A robot's gripper keeps its fingers parallel with a parallelogram: a driven pair of link plates, and this second link outside them. Datum: the line between this link's two pivots, which are 130 mm apart.

- Pivots: 6 mm hardened shoulder pins with 45 mm between head and nut. One passes through the palm, the other through the finger; both are 34 mm wide.
- The link swings through 76°.
- With the jaws shut, a pinion 33 mm across sits 20 mm ahead of the palm's pivot and 13 mm inward. The driven plates run on from it, and their outer edge lies about 5 mm inward of the datum line.
- Worst load: 5.2 kN of compression along the datum line, gripping hard with the jaws wide open.
- Rain, dirt, knocks.
- 50 a year.

Both neighbours are 34 mm wide, so the link is a fork at each end, with slots of 34.2 mm and cheeks 5.3 mm thick. One solid web joins the forks, which keeps the finger from twisting. It is milled from a block of 6061-T6, 44.8 mm wide overall.

The fork at the palm is 39 mm long, so that the pinion turns inside it. Beyond it the web has to cross over the driven plates. A straight bar 11 mm thick would dip 5.5 mm inside the datum line and touch them, so the web arches outward and its underside runs 4 mm outside the line.

The arch costs strength. At the root of the long fork the 5.2 kN act about 8 mm off centre, and bending and compression add up to about 225 MPa, against a yield of 276. That is the link's weakest place. The holes bear 2,600/(6 × 5.3) = 82 MPa.

Two slots through the web, 7 mm wide, save weight.

CAD program (CadQuery, mm):

```python
"""Guide link."""

import cadquery as cq

JAW_LINK = 130
PALM_HALF = 17
GUIDE_HALF = 22.4

GUIDE_FORKS = ((-12, 39), (JAW_LINK - 19, JAW_LINK + 12))

link = (
    cq.Workplane("XY")
    .workplane(offset=-GUIDE_HALF)
    .polyline([
        (-5.5, -8), (42, 4), (JAW_LINK - 38, 4), (JAW_LINK + 5.5, -8),
        (JAW_LINK + 8, 5), (JAW_LINK - 36, 15), (40, 15), (-8, 5),
    ])
    .close()
    .extrude(2 * GUIDE_HALF)
)
link = link.edges("|Z").filter(lambda e: 30 < e.Center().x < 100 and e.Center().y < 10).fillet(60)
link = link.edges("|Z").filter(lambda e: 30 < e.Center().x < 100 and e.Center().y > 14.5).fillet(70)
link = link.edges("|Z").filter(lambda e: e.Center().x < -1 or e.Center().x > JAW_LINK + 1).fillet(6)

for x0, x1 in GUIDE_FORKS:
    fork = (
        cq.Workplane("XZ")
        .center((x0 + x1) / 2, 0)
        .rect(x1 - x0, 2 * (PALM_HALF + 0.1))
        .extrude(20, both=True)
        .edges("|Y")
        .fillet(3)
    )
    link = link.cut(fork)

slots = (
    cq.Workplane("XZ")
    .pushPoints([(67, -9), (67, 9)])
    .slot2D(34 + 7, 7)
    .extrude(20, both=True)
)
pins = (
    cq.Workplane("XY")
    .pushPoints([(0, 0), (JAW_LINK, 0)])
    .circle(6.03 / 2)
    .extrude(GUIDE_HALF, both=True)
)

result = link.cut(slots).cut(pins)
```
